This part carries a 2.5 inch drive in its steel bed, slides in a shelf slot 80.4 mm wide at 17.8 mm pitch, and holds the handle. From the middle of its front face (x right, y back, z up), the bed is 71.2 wide, runs from y 70 to 165.5 and has its underside at z -8. Four hooks on the bed, 3.6 high, step out 2.3 at y 95 and 143, z -3.7, and lock by sliding 3 forward. A lance on each side of the bed plate, 2.5 high, from y 106 to 126 at z -3.7, then springs out 0.9 at its rear end and keeps the bed from sliding back. Drive screws, M3, sit at y 80 and 156.6, z -4.2. The handle's 2.8 pin stands at x 30.1, y -14.8, inside a coil spring 5 across and 4 high, whose 0.6 wire runs back into the frame at x 32.3, z 1.7, as far as y 1.2. Its latch hook reaches left to x -20.7, with its holding face at y -2.2. The pin brings 74 N and the hook 14 N. A bronze EMI shield, 0.1 thick, covers the front face: 12 fingers above and 12 below, 72 wide in all, reach back 10.8 and hook their lips into the frame; one more, 8 wide, lies at each side, and a 2.2 hole at x 37.1, z 0 locates the shield. Two light pipes, 1.6 wide and 1.4 high, run in the left rail at z 0.7 and 3.7, from x -33.8, y -17.5 to x -37.7, y 177; their toes at y 124 and 173 hook behind the rail's wall, and a tooth at y 162 locks them. A rib of the shelf runs in the right rail at z 3.7, from y 30 back, and keeps out a tray that is upside down. Cooling air enters from the front. Plastics must be V-0; 200,000 are needed a year.

The frame is one injection moulding in black V-0 polycarbonate, because rails, pivot and catch must keep their places to each other. The rails are 3.9 mm thick beside the bed, and a cross bar ties them ahead of it. Each hook of the bed enters a window and slides behind a wall about 1.5 thick, with 0.25 of play.

The pivot lug is forked: two arms 4 high leave a 4.2 gap for the spring. Bearing pressure is 74 / (2.8 × 8) = 3.3 MPa. The catch's face lies at y -2.9, so the hook passes it by 0.7 before it has to hold, and a 25° ramp turns the latch aside.

Four windows, 12.3 high, let air through the front wall. Slides core the rails from outside, which keeps the walls even and forms the countersinks for the screws.

The part in CadQuery (millimetres):

```python
"""Frame."""

from math import atan2, radians, sqrt, tan
import cadquery as cq

DRAFT, CORE_DRAFT = 1, 0.6
HEIGHT = 17
TOP = HEIGHT / 2
BAY_W, DRIVE_END = 70.2, 170.6
SCREW_YS = (DRIVE_END - 90.6, DRIVE_END - 14)
SCREW_D, SCREW_HEAD, SCREW_SUNK = 3.4, 5.9, 1.2  # countersunk from outside for ISO 7046 M3 x 6
PLATE_T = 0.5
PLATE_Z = -8
FLOOR_Z = PLATE_Z + PLATE_T
SCREW_Z = FLOOR_Z + 0.3 + 3  # the drive hangs on its screws, clear of the plate's bends
PLATE_Y0 = 70
LANCE_Y = 116
LANCE_Z = -3.7
LANCE_L = 20
LANCE_W = 2.5
KEEPER_YS, KEEPER_L, KEEPER_W, KEEPER_STEP, KEEPER_SLIDE = (95, 143), 6, 3.6, 2.3, 3  # hooks that tie the rails to the plate
KEEPER_REACH = KEEPER_L - KEEPER_STEP * (sqrt(2) - 1)
KEEPER_PLAY = 0.25  # between a keeper and the wall that it slides behind
LENGTH, RAIL_OUT, RAIL_IN = 178, 39.6, BAY_W / 2 + PLATE_T
SPACER_IN, SPACER_Y = 36.2, 62  # the empty bay before the drive
TIP_L, TIP_IN, TIP_DROP = 7, 0.8, 2.2
RIGHT_PAD, LEFT_PAD = (0.5, 20, 25), (0.3, 4.5, 5.5)  # height, end, foot of the ramp
NICK_Y, NICK = 168, 1.2
SPARE_YS = (164.5, 173.5)  # plain holes near the tips
PLATE_STOP = (1.4, 1.2, 2.5)
BAR_Y0, BAR_Y1, BAR_T, COVE_R, CORNER_R = 41.6, 54.6, 2.5, 2, 4.8
BAR_Y = (BAR_Y0 + BAR_Y1) / 2
EJECTOR_XS, EJECTOR_D, EJECTOR_DEPTH = (5, 30.5), 6, 0.3
GATE_D, GATE_WELL = 3.5, 6.4
WALL_Y0, WALL_Y1 = 12.5, 15
LEDGE_Y, LEDGE_Z, LEDGE_STEP, LEDGE_STEP_XS = 17.3, 7.4, 0.3, (-30, 21)
SEAT_HALF, SEAT_L, SEAT_Z = 36.7, 10.5, 7.45
SEAT_NOTCHES, NOTCH_Y = ((-32, -10), (5, 13)), 9
SEAT_RAMP = (1, 0.75)  # length and drop; it lifts the shield's lips onto the seat
SEAM_Y, SEAM_W, SEAM_DEPTH = 2.8, 0.3, 0.1
SEAT_POCKETS, SEAT_POCKET_XS = ((1.8, 7.4, 3.8), (13.8, 15.7, 5.3)), {-1: -32, 1: 27.2}  # from y, to y, half height
LOW_POCKETS = ((17.5, 47), (49, 75), (100, 107), (128, 135.5))
HIGH_POCKETS = ((17.5, 47), (49, 79), (81, 110), (112, 141), (143, 170))
POCKET_X, POCKET_Z, POCKET_H = 37.6, 3.7, 5
KEYWAY_Y, KEYWAY_W = 30, 3  # in the right rail, for a rib of the shelf that keeps out a tray that is upside down
AIR_XS, AIR_HALF = ((-30.8, -24.3), (-18.9, -4.8), (-3.5, 10.2), (11.5, 25.8)), 6.15
PIVOT = (30.1, -14.8)
STUD_X = 37.1
STUD_D = 2
STUD_L = 2
LUG_R, LUG_HALF, FORK_HALF = 3.75, 6.1, 2.1
CATCH_X0, CATCH_X1, CATCH_TIP, CATCH_RAMP = -23.8, -21.1, -19.5, 2.5
CATCH_Y, CATCH_FRONT, CATCH_HALF = -2.9, -8.2, 1.8
POST_X0, POST_X1, POST_Y, POST_H = -35.1, -31.4, -17.6, 4.3
PIPE_W, PIPE_H, PIPE_ZS, PIPE_PLAY = 1.6, 1.4, (0.7, 3.7), 0.15
PIPE_NOSE_X = -33.8
PIPE_REAR_X = -37.7
PIPE_JOGS = (9, 23, 59, 68)
TOE_YS = (124, 173)
TOE_STEM = 1.6
TOE_L = 1.1
TOOTH_Y = 162
TOOTH_L = 2.5
SIDE_W = 8
SIDE_BED_X = 38.4
SIDE_BED_L = 9
COIL_WIRE = 0.6
COIL_R = 2.2
LEG_X = PIVOT[0] + COIL_R + COIL_WIRE / 2
RIVET_D = 2.8
RIVET_BORE = RIVET_D + 0.2


def span(x0, x1, y0, y1, r=0):
    """A rectangle between two x and two y, with corners of radius r."""
    sketch = cq.Sketch().polygon([(x0, y0), (x1, y0), (x1, y1), (x0, y1), (x0, y0)])
    return sketch.vertices().fillet(r) if r else sketch


def drafted(plane, bounds, amount, angle=DRAFT, r=0):
    """Extrudes a span for a mould: its walls lean in by angle, or out if angle is negative."""
    if angle > 0:
        return plane.placeSketch(span(*bounds, r)).extrude(amount, taper=angle)
    # Drawn at its wide end
    grow = abs(amount) * tan(radians(-angle))
    x0, x1, y0, y1 = bounds
    wide = span(x0 - grow, x1 + grow, y0 - grow, y1 + grow, r + grow if r else 0)
    return plane.workplane(offset=amount).placeSketch(wide).extrude(-amount, taper=-angle)


def rail_cores(side):
    """Holes, pockets and grooves in the outside of a rail; side is -1 for the left one."""
    outside = RAIL_OUT + 2
    cores = []

    def core(x, bounds, angle, r=0):
        plane = cq.Workplane("YZ", origin=(x, 0, 0))
        cores.append(drafted(plane, bounds, side * outside - x, -angle, r))

    cores.append(
        cq.Workplane("YZ", origin=(side * outside, 0, 0))
        .pushPoints([(y, SCREW_Z) for y in SCREW_YS + SPARE_YS])
        .circle(SCREW_D / 2)
        .extrude(-side * (outside - RAIL_IN + 0.5))
    )
    # Windows for the plate's lance and keepers; each keeper slides on behind a thin wall
    low, high = LANCE_Z - KEEPER_W / 2 - 0.1, LANCE_Z + KEEPER_W / 2 + 0.1
    window_x = side * (RAIL_IN - 0.5)
    core(window_x, (LANCE_Y - LANCE_L / 2, LANCE_Y + LANCE_L / 2 + 0.2,
                    LANCE_Z - LANCE_W / 2 - 0.3, LANCE_Z + LANCE_W / 2 + 0.3), CORE_DRAFT)
    for y in KEEPER_YS:
        core(window_x, (y - KEEPER_STEP - 0.3, y + KEEPER_SLIDE + 0.2, low, high), CORE_DRAFT)
        core(side * (BAY_W / 2 + KEEPER_STEP - KEEPER_PLAY),
             (y - KEEPER_REACH - 1, y + KEEPER_SLIDE + 0.5, low - 0.1, high + 0.1), DRAFT)
    for y in SCREW_YS:
        head = (side * (RAIL_OUT - SCREW_SUNK), y, SCREW_Z)
        cores.append(cq.Workplane(obj=cq.Solid.makeCone(
            SCREW_HEAD / 2, SCREW_D / 2, (SCREW_HEAD - SCREW_D) / 2, cq.Vector(*head), cq.Vector(-side, 0, 0))))
        cores.append(cq.Workplane("YZ", origin=head).circle(SCREW_HEAD / 2).extrude(side * (SCREW_SUNK + 2)))
    for z, pockets in ((-POCKET_Z, LOW_POCKETS), (POCKET_Z, HIGH_POCKETS if side > 0 else ())):
        for y0, y1 in pockets:
            core(side * POCKET_X, (y0, y1, z - POCKET_H / 2, z + POCKET_H / 2), DRAFT, 1)
    if side > 0:
        core(POCKET_X, (KEYWAY_Y, LENGTH + 1, POCKET_Z - KEYWAY_W / 2, POCKET_Z + KEYWAY_W / 2), DRAFT)
    for y0, y1, half in SEAT_POCKETS:
        core(SEAT_POCKET_XS[side], (y0, y1, -half, half), CORE_DRAFT, 0.5)
    core(side * SIDE_BED_X, (-1, SIDE_BED_L, -SIDE_W / 2 - 0.3, SIDE_W / 2 + 0.3), DRAFT, 0.5)
    if side < 0:  # grooves for the light pipes, and holes in their floors for toes and tooth
        half = (PIPE_H + PIPE_PLAY) / 2
        floor = cq.Workplane("YZ", origin=(PIPE_REAR_X + PIPE_W / 2, 0, 0))
        for z in PIPE_ZS:
            for x, y0, y1 in ((PIPE_NOSE_X, POST_Y - 1, PIPE_JOGS[3] + 2), (PIPE_REAR_X, PIPE_JOGS[3] + 2, LENGTH + 1)):
                core(x + PIPE_W / 2, (y0, y1, z - half, z + half), CORE_DRAFT)
            holes = [(TOOTH_Y - 0.15, TOOTH_Y + TOOTH_L + 0.3)]
            holes += [(y - TOE_STEM - TOE_L - 0.3, y + 0.15) for y in TOE_YS]
            for y0, y1 in holes:
                cores.append(floor.placeSketch(span(y0, y1, z - half, z + half)).extrude(1.6))
    return cores


def front_cores():
    """Air windows through the finger seat and the front wall, the lug's fork, and the hole for the handle spring's leg."""
    front = cq.Workplane("XZ")
    cores = [drafted(front, (x0, x1, -AIR_HALF, AIR_HALF), -LEDGE_Y - 1, CORE_DRAFT, 0.6) for x0, x1 in AIR_XS]
    cores.append(drafted(front, (PIVOT[0] - LUG_R - 1, PIVOT[0] + LUG_R + 1, -FORK_HALF, FORK_HALF),
                         LUG_R + 1 - PIVOT[1], -CORE_DRAFT))
    cores.append(front.placeSketch(span(LEG_X - 1.5, LEG_X, 0, FORK_HALF)).extrude(-SEAT_POCKETS[0][0]))
    return cores


cores = rail_cores(-1) + rail_cores(1) + front_cores()
(right, right_end, right_foot), (left, left_end, left_foot) = RIGHT_PAD, LEFT_PAD
px, py = PIVOT
middle = cq.Workplane("XY")
bottom = cq.Workplane("XY", origin=(0, 0, -TOP))

# Rails and front wall, with pads that centre the tray and lead-ins at the tips
frame = (
    cq.Workplane("XY")
    .polyline([(-RAIL_OUT, 0), (RAIL_OUT, 0), (RAIL_OUT, LENGTH - TIP_L), (RAIL_OUT - TIP_IN, LENGTH),
               (TIP_IN - RAIL_OUT, LENGTH), (-RAIL_OUT, LENGTH - TIP_L)])
    .close()
    .extrude(TOP, both=True, taper=CORE_DRAFT)
)
# The ramps of the pads run on into the rails
pads = (
    cq.Workplane("XY")
    .polyline([(-RAIL_OUT - left, 0), (RAIL_OUT + right, 0), (RAIL_OUT + right, right_end),
               (RAIL_OUT - right, 2 * right_foot - right_end), (left - RAIL_OUT, 2 * left_foot - left_end),
               (-RAIL_OUT - left, left_end)])
    .close()
    .extrude(TOP, both=True, taper=CORE_DRAFT)
)
frame = frame.union(pads)
for s in (-1, 1):
    frame = frame.cut(
        cq.Workplane("YZ")
        .polyline([(LENGTH - TIP_L, s * TOP), (LENGTH, s * (TOP - TIP_DROP)), (LENGTH, s * TOP)])
        .close()
        .extrude(RAIL_OUT + 1, both=True)
    )
frame = frame.cut(drafted(bottom, (-SPACER_IN, SPACER_IN, BAR_Y0 - 2 * CORNER_R, SPACER_Y), HEIGHT + 1, -CORE_DRAFT))
frame = frame.cut(cq.Workplane("XY", origin=(0, NICK_Y, TOP)).box(2 * (RAIL_IN + NICK), NICK, 2 * NICK))

# Cross bar, and the openings before and behind it
bar_plane = cq.Workplane("XZ", origin=(0, BAR_Y, 0))
bar_half = BAR_Y1 - BAR_Y + CORNER_R + 1
bar = bar_plane.placeSketch(span(-SPACER_IN - 1, SPACER_IN + 1, -TOP, BAR_T + COVE_R - TOP)).extrude(bar_half, both=True)
bar = bar.cut(
    bar_plane.placeSketch(span(-SPACER_IN - 0.2, SPACER_IN + 0.2, BAR_T - TOP, TOP, COVE_R))
    .extrude(bar_half + 1, both=True)
)
frame = frame.union(bar)

grow = (HEIGHT + 1) * tan(radians(CORE_DRAFT))
ramp_x, ramp_y = SPACER_IN - RAIL_IN, PLATE_Y0 - 1 - SPACER_Y
wide_x, wide_y = SPACER_IN + grow, SPACER_Y + grow * tan(atan2(ramp_x, ramp_y) / 2)
spacer_bay = (
    cq.Sketch()
    .polygon([(-wide_x, BAR_Y1 - grow), (wide_x, BAR_Y1 - grow), (wide_x, wide_y),
              (wide_x - 2 * ramp_x, wide_y + 2 * ramp_y), (2 * ramp_x - wide_x, wide_y + 2 * ramp_y),
              (-wide_x, wide_y), (-wide_x, BAR_Y1 - grow)])
    .vertices("<Y")
    .fillet(CORNER_R + grow)
)
frame = frame.cut(bottom.workplane(offset=HEIGHT + 1).placeSketch(spacer_bay).extrude(-HEIGHT - 1, taper=CORE_DRAFT))
frame = frame.cut(drafted(bottom, (-RAIL_IN, RAIL_IN, SPACER_Y, LENGTH + 1), HEIGHT + 1, -CORE_DRAFT))
front_bay = drafted(bottom, (-SPACER_IN, SPACER_IN, LEDGE_Y - LEDGE_STEP, BAR_Y0), HEIGHT + 1, -CORE_DRAFT, CORNER_R)
front_bay = front_bay.cut(drafted(bottom, (*LEDGE_STEP_XS, 0, LEDGE_Y), HEIGHT + 1, CORE_DRAFT))
frame = frame.cut(front_bay)

# Sunk ledge, stops for the plate, ejector marks and the well round the sprue
for z in (LEDGE_Z, -LEDGE_Z - 2):
    ledge = span(-SPACER_IN - 0.3, SPACER_IN + 0.3, WALL_Y1, LEDGE_Y + CORNER_R, 1)
    frame = frame.cut(cq.Workplane("XY", origin=(0, 0, z)).placeSketch(ledge).extrude(2))
for side in (-1, 1):
    frame = frame.union(
        cq.Workplane("XY", origin=(side * RAIL_IN, PLATE_Y0 - 0.05 - PLATE_STOP[1] / 2, -TOP))
        .box(*PLATE_STOP, centered=(True, True, False))
    )
frame = frame.cut(
    cq.Workplane("XY", origin=(0, 0, BAR_T - TOP - EJECTOR_DEPTH))
    .pushPoints([(x, BAR_Y) for x in EJECTOR_XS])
    .circle(EJECTOR_D / 2)
    .extrude(2 * EJECTOR_DEPTH)
)
frame = frame.cut(
    cq.Workplane("XY", origin=(0, BAR_Y, -TOP)).circle(GATE_WELL / 2).circle(GATE_D / 2).extrude(0.4)
)

# Seat of the shield, and the slot that its lips hook into
for z in (SEAT_Z, -SEAT_Z - 2):
    seat = span(-SEAT_HALF, SEAT_HALF, -2, WALL_Y0 + 0.2, 1)
    frame = frame.cut(cq.Workplane("XY", origin=(0, 0, z)).placeSketch(seat).extrude(2))
for s in (-1, 1):
    frame = frame.cut(
        cq.Workplane("YZ")
        .polyline([(0, s * (SEAT_Z - SEAT_RAMP[1])), (SEAT_RAMP[0], s * SEAT_Z), (0, s * SEAT_Z)])
        .close()
        .extrude(SEAT_HALF, both=True)
    )
for z, half in ((TOP, RAIL_OUT + 1), (SEAT_Z, SEAT_HALF)):  # the seam across rails and seat
    for s in (-1, 1):
        frame = frame.cut(cq.Workplane("XY", origin=(0, SEAM_Y, s * z)).box(2 * half, SEAM_W, 2 * SEAM_DEPTH))
slots = [(0.2 - SEAT_HALF, SEAT_HALF - 0.2, SEAT_L, WALL_Y0)]
slots += [(x0, x1, NOTCH_Y, WALL_Y0) for x0, x1 in SEAT_NOTCHES]
for bounds in slots:
    for amount in (TOP, -TOP):
        frame = frame.cut(drafted(middle, bounds, amount, -CORE_DRAFT))

# Nose: pivot lug, catch with its long ramp, lamp post and stud
lug = (
    cq.Workplane("XY")
    .moveTo(px - LUG_R, 1)
    .lineTo(px - LUG_R, py)
    .threePointArc((px, py - LUG_R), (px + LUG_R, py))
    .lineTo(px + LUG_R, 1)
    .close()
    .extrude(LUG_HALF, both=True, taper=CORE_DRAFT)
)
frame = frame.union(lug)
frame = frame.cut(cq.Workplane("XY", origin=(px, py, -TOP)).circle(RIVET_BORE / 2).extrude(HEIGHT))

ramp_end = CATCH_TIP + (1 - CATCH_Y) * CATCH_RAMP / (CATCH_Y - CATCH_FRONT)
catch_plan = (
    cq.Sketch()
    .polygon([(CATCH_X0, 1), (CATCH_X0, CATCH_FRONT), (CATCH_TIP - CATCH_RAMP, CATCH_FRONT),
              (ramp_end, 1), (CATCH_X0, 1)])
    .vertices("<Y")
    .fillet(0.3)
)
catch = cq.Workplane("XY").placeSketch(catch_plan).extrude(CATCH_HALF, both=True, taper=CORE_DRAFT)
for amount in (CATCH_HALF + 1, -CATCH_HALF - 1):  # the hollow behind the hook
    catch = catch.cut(drafted(middle, (CATCH_X1, CATCH_X1 + 10, CATCH_Y, 3), amount, -CORE_DRAFT, 0.3))
frame = frame.union(catch)

frame = frame.union(drafted(middle, (POST_X0, POST_X1, POST_Y, 1), POST_H, CORE_DRAFT))
frame = frame.union(cq.Workplane("XZ", origin=(STUD_X, 0, 0)).circle(STUD_D / 2).extrude(STUD_L, both=True))

# The seat is cored behind the catch, under a finger
for side in (-1, 1):
    frame = frame.cut(
        drafted(cq.Workplane("XY", origin=(0, 0, side)),
                (AIR_XS[0][1] + 1.5, AIR_XS[1][0] - 1.5, SEAM_Y + 0.5, NOTCH_Y - 1.5), side * TOP, -DRAFT, 0.6)
    )
for core in cores:
    frame = frame.cut(core)

result = frame
```
